Inside a microscope objective, this ring swings the six leaves of an iris as it turns through 60 degrees. It lies in a cup; heights count from the step that carries it.

The step is 11.2 mm in diameter inside, the wall round the ring 11.8 mm, and a cover closes the space at 4.6 mm. Each leaf, just under the step, has a pin, 1.12 mm thick and 1.0 mm long, that turns in the ring. The pins are evenly spaced at 4.3 mm radius.

A radial rod drives the ring, midway between two pins, at 2.25 mm height. It has an M1.6 x 0.35 thread from 3.15 to 4.85 mm off the axis, then a plain length to its 2.45 mm shank at 5.7 mm. A hard twist bends that joint with 90 N mm.

A 5.76 mm light bundle follows the axis. Dry, indoors; 2,000 a year.

The ring is turned from C360 brass, then drilled, milled and tapped, and blackened because light passes close to its bore.

The outside is 11.75 mm and the height 4.5 mm, which leaves 0.05 mm of play in the wall and 0.1 mm under the cover. The 6.2 mm bore clears the bundle by 0.22 mm all round.

The pivot holes are 1.2 mm wide, 0.08 mm over the pins, and leave 0.6 mm of wall to the bore. They are 1.1 mm deep, so a pin can't reach the bottom even when its leaf lies against the ring.

The rod's joint has to take 90 N mm, still to be tested, so I don't leave it to the M1.6 thread alone. A flat, 5.7 mm from the axis and 2.85 mm wide, gives the 2.45 mm shank a full seat to be tightened on. A 1.7 mm counterbore, 0.85 mm deep, takes the rod's plain length.

The model, in FreeCAD:

```python
"""Turning ring."""

import math
import FreeCAD as App
import Part
from FreeCAD import Vector

EDGE = 0.15             # broken edge
RUN = 0.05              # play of what turns
TRAVEL, LEAVES = 60, 6
PIN_CIRCLE = 4.3
PIN_HOLE = 1.2
PIVOT_H = 1.1
IRIS_BORE = 6.2
RACE_D = 11.8
TURNING_H = 4.5
ROD_THREAD = 1.6
RUN_OUT, RUN_OUT_D = 0.85, 1.7                      # plain length before the shoulder, and its counterbore in the ring
RING_FLAT = 5.7
ROD_OPEN = -TRAVEL / 2


def barrel(d, bottom, top, edge=EDGE):
    """A cylinder with both edges broken."""
    return [(d - 2 * edge, bottom), (d, bottom + edge), (d, top - edge), (d - 2 * edge, top)]


def plain_bore(d, height):
    return [(d, 0), (d, height)]


TURNING_RING = barrel(RACE_D - RUN, 0, TURNING_H, 0.1), plain_bore(IRIS_BORE, TURNING_H)


def turned(outside, bore):
    """The blank of a round piece: its half section, revolved."""
    points = [Vector(d / 2, 0, z) for d, z in outside + bore[::-1]]
    section = Part.Face(Part.makePolygon(points + points[:1]))
    return section.revolve(Vector(0, 0, 0), Vector(0, 0, 1), 360)


ring = turned(*TURNING_RING)

cutters = []
for i in range(LEAVES):
    angle = math.radians(-ROD_OPEN + i * 360 / LEAVES)
    foot = Vector(PIN_CIRCLE * math.cos(angle), PIN_CIRCLE * math.sin(angle), 0)
    cutters.append(Part.makeCylinder(PIN_HOLE / 2, PIVOT_H, foot))
ring = ring.cut(cutters)

ring = ring.cut(Part.makeBox(RACE_D, 2 * RACE_D, TURNING_H + 2, Vector(RING_FLAT, -RACE_D, -1)))

mouth = Vector(RING_FLAT, 0, TURNING_H / 2)
inward = Vector(-1, 0, 0)
rod_hole = Part.makeCylinder(ROD_THREAD / 2, RING_FLAT, mouth, inward)
counterbore = Part.makeCylinder(RUN_OUT_D / 2, RUN_OUT, mouth, inward)
ring = ring.cut(rod_hole).cut(counterbore)

result = ring.removeSplitter()
Part.show(result)
```
